Owners lift a litter drum out to wash it, so the top of its rear bearing must open by hand. This piece is that top: 100,000 a year, in a damp room.

Measure in mm from the drum's axis at the housing's front face, y to the back and z up. The fixed lower housing ends at z = 0; it is 284 wide and 49 deep. Its 4 mm hinge pin lies along y at x = −143, in a knuckle of radius 5.2 that fills y = 0 to 24.5. The piece must swing right over, about 184°.

A sprung hook, 28 wide and centred on y = 31.3, comes in from the right at z = 3.4 and reaches x = 135.2.

The upper half bush is 66.4 across to y = 31. Its flange is 96 across with its back at y = 19.1, and 2.9 screws sit at radius 43, 45° each side of the top. A wheel of radius 107 turns in front, to y = 12.

A rear cover closes it at y = 49, with screws at radius 129, at 0° and ±62°. Gear forces push the shaft up with 80 N.

Only 80 N pushes upward, so a light shell will do, but it must close on the bush in the same place every time. It is an ABS moulding with 2.5 mm walls: a half round of radius 142, so it continues the lower housing's sides.

A well of radius 116, narrowing to 114 at its floor, and 14.5 mm deep clears the wheel by 7 mm round its rim and 2.5 mm behind. A raised bar on the well's floor takes 1 mm of that. The bush sits in a seat behind the well, with two screw bosses and a rib to stiffen it.

The hinge knuckle fills the rear half of the depth, 0.3 mm behind the fixed one, and runs on the pin with 0.25 mm of play. At the right a stepped notch leaves the bottom wall as a ledge for the hook. This notch is open to the back and the relief round the fixed knuckle is open to the front, each with its draft that way, so the mould opens front to back and needs no slides.

The part in CadQuery (millimetres):

```python
"""Arch."""

import math
import cadquery as cq

WALL = 2.5
DRAFT = 1
FINE = 0.6
CORNER = WALL / 2
CLEAR = 3.9
SMALL_BOSS = 6
SMALL_PILOT = 2.3
SEAT_R = 33.2
BUSH_SCREW_R = 43
UPRIGHT_R = 142
UPRIGHT_D = 49
WELL_R, WELL_D, SEAT_D = 116, 14.5, 38
FLANGE_R, FLANGE_D = BUSH_SCREW_R + 5, WELL_D + 4.6  # the half bushes lie sunk in the well's floor
ARCH_SCREW_R, ARCH_SCREWS, BACK_BOSS = 129, (-62, 0, 62), 9
SEAT_HOLE = (14, 10)  # height and diameter of the hole in the seat's floor
ARCH_HINGE_X = -143
ARCH_KNUCKLE = 5.2
ARCH_PIN = 4
BUCKLE_AT = (136.5, -17)
BUCKLE_Y = 31.3
BUCKLE_W = 34
BUCKLE_ENDS = (-33, 30)
BUCKLE_LEDGE = 138.8
BACK = (0, 1, 0)
FRONT = (0, -1, 0)


def sin(a):
    return math.sin(math.radians(a))


def cos(a):
    return math.cos(math.radians(a))


def tan(a):
    return math.tan(math.radians(a))


def clock(angle, r, y=0):
    """The point at radius r from the Y axis, clockwise from the top as seen from the front."""
    return (r * sin(angle), y, r * cos(angle))


def post(at, way, d, length, draft=FINE):
    """A round boss or core pin, d across at its start, that narrows along way."""
    at, way = cq.Vector(*at), cq.Vector(*way)
    if draft:
        return cq.Solid.makeCone(d / 2, d / 2 - length * tan(draft), length, at, way)
    return cq.Solid.makeCylinder(d / 2, length, at, way)


def pilot(at, way, d, depth):
    """The drafted core pin for a thread-forming screw; d is its mean diameter."""
    return post(at, way, d + depth * tan(FINE), depth)


MERIDIAN = cq.Plane((0, 0, 0), (0, 0, -1), (1, 0, 0))  # its x is the radius, its y is Y
LEAN = UPRIGHT_D * tan(DRAFT)


def housing_outline(inset, y):
    r = UPRIGHT_R - inset
    x = math.sqrt(r**2 - inset**2)
    return (
        cq.Workplane("XZ", origin=(0, y, 0))
        .moveTo(x, inset)
        .threePointArc((0, r), (-x, inset))
        .close()
        .val()
    )


def floor_corners(inset):
    """Radius and depth of the outer corners of the well's, the flange's and the seat's floor."""
    return (
        (WELL_R - 2 + inset, WELL_D + inset),
        (FLANGE_R + CORNER + inset, FLANGE_D + inset),
        (SEAT_R + inset - (SEAT_D - FLANGE_D) * tan(FINE), SEAT_D + inset),
    )


def housing_form(inset):
    """Arch as a solid, with the gear's well and the bearing's seat."""
    front = housing_outline(inset + LEAN - inset * tan(DRAFT), inset)
    back = housing_outline(inset, UPRIGHT_D)
    form = cq.Workplane(obj=cq.Solid.makeLoft([front, back], True))
    if not inset:
        form = form.edges().filter(lambda e: e.Center().z > 5 and e.Center().y < UPRIGHT_D - 1).fillet(WALL)

    well, flange, floor = floor_corners(inset)
    profile = cq.Sketch().polygon(
        [
            (0, -1),
            (WELL_R + inset, -1),
            well,
            (flange[0] + 0.3, WELL_D + inset),
            flange,
            (SEAT_R + inset, FLANGE_D + inset),
            floor,
            (0, SEAT_D + inset),
            (0, -1),
        ]
    )
    if not inset:
        for x, y in (well, flange, floor):
            profile.reset().vertices(cq.NearestToPointSelector((x, y, 0))).fillet(CORNER)
        profile.reset()
    return form.cut(cq.Workplane(MERIDIAN).placeSketch(profile).revolve(360, (0, 0, 0), (0, 1, 0)))


SCREW_FLOOR = UPRIGHT_D - BACK_BOSS - WALL

# the shell, open at the back, with its inside corners rounded
cavity = housing_form(WALL)
floor_rims = [cq.Vector(0, y, r) for r, y in floor_corners(WALL)]
inside_corners = [
    e.Center()
    for e in cavity.edges().vals()
    if e.Center().y < UPRIGHT_D - 1 and all((e.positionAt(0.5) - rim).Length > 0.1 for rim in floor_rims)
]
arch = (
    housing_form(0)
    .cut(cavity)
    .edges()
    .filter(lambda e: any((e.Center() - c).Length < 0.01 for c in inside_corners))
    .fillet(CORNER)
)

screws = [clock(a, ARCH_SCREW_R)[::2] for a in ARCH_SCREWS]
for x, z in screws:
    arch = arch.union(post((x, 1, z), BACK, 12.2, SCREW_FLOOR + WALL - 1))
    arch = arch.cut(post((x, SCREW_FLOOR, z), BACK, CLEAR, WALL, 0))
for x, z in screws:
    arch = arch.cut(post((x, 0, z), BACK, 8.2, SCREW_FLOOR))

for a in (-45, 45):  # bosses for the half bush
    arch = arch.union(post(clock(a, BUSH_SCREW_R, FLANGE_D + 1), BACK, SMALL_BOSS + 0.2, 9.5))
    arch = arch.cut(pilot(clock(a, BUSH_SCREW_R, FLANGE_D), BACK, SMALL_PILOT, 8.6))

# rib from the seat to the well's floor
rib = (
    cq.Workplane("ZX", origin=(0, WELL_D + 1, (SEAT_R + 1 + 88) / 2))
    .rect(88 - (SEAT_R + 1), 1.8)
    .extrude(SEAT_D - 8 - (WELL_D + 1), taper=FINE)
)
arch = arch.union(rib.intersect(housing_form(1)))

# notch for the buckle
notch_top = BUCKLE_AT[1] + BUCKLE_ENDS[1] + 2
notch_length = UPRIGHT_D - (BUCKLE_Y - BUCKLE_W / 2 - 0.4)
for x, z in ((BUCKLE_LEDGE - 0.35, -5), (BUCKLE_LEDGE - 3, 4)):
    arch = arch.cut(
        cq.Workplane("XZ", origin=((x + UPRIGHT_R + 5) / 2, UPRIGHT_D, (z + notch_top) / 2))
        .rect(UPRIGHT_R + 5 - x, notch_top - z)
        .extrude(notch_length, taper=FINE)
    )

# room for the other half's knuckle
arch = arch.cut(post((ARCH_HINGE_X, 0, 0), BACK, 2 * ARCH_KNUCKLE + 1.2, UPRIGHT_D / 2 + 0.3))

z, d = SEAT_HOLE
arch = arch.cut(post((0, SEAT_D, z), BACK, d, WALL, 0))

length = UPRIGHT_D / 2 - 0.3
arch = arch.union(post((ARCH_HINGE_X, UPRIGHT_D, 0), FRONT, 2 * ARCH_KNUCKLE, length))
arch = arch.cut(post((ARCH_HINGE_X, 0, 0), BACK, ARCH_PIN + 0.25, UPRIGHT_D, 0))

# raised bar on the well's floor
bar = (
    cq.Workplane("XZ", origin=(50, WELL_D + 0.5, 72))
    .placeSketch(cq.Sketch().rect(12, 52).vertices().fillet(2))
    .extrude(1.5, taper=5)
)
result = arch.union(bar)
```
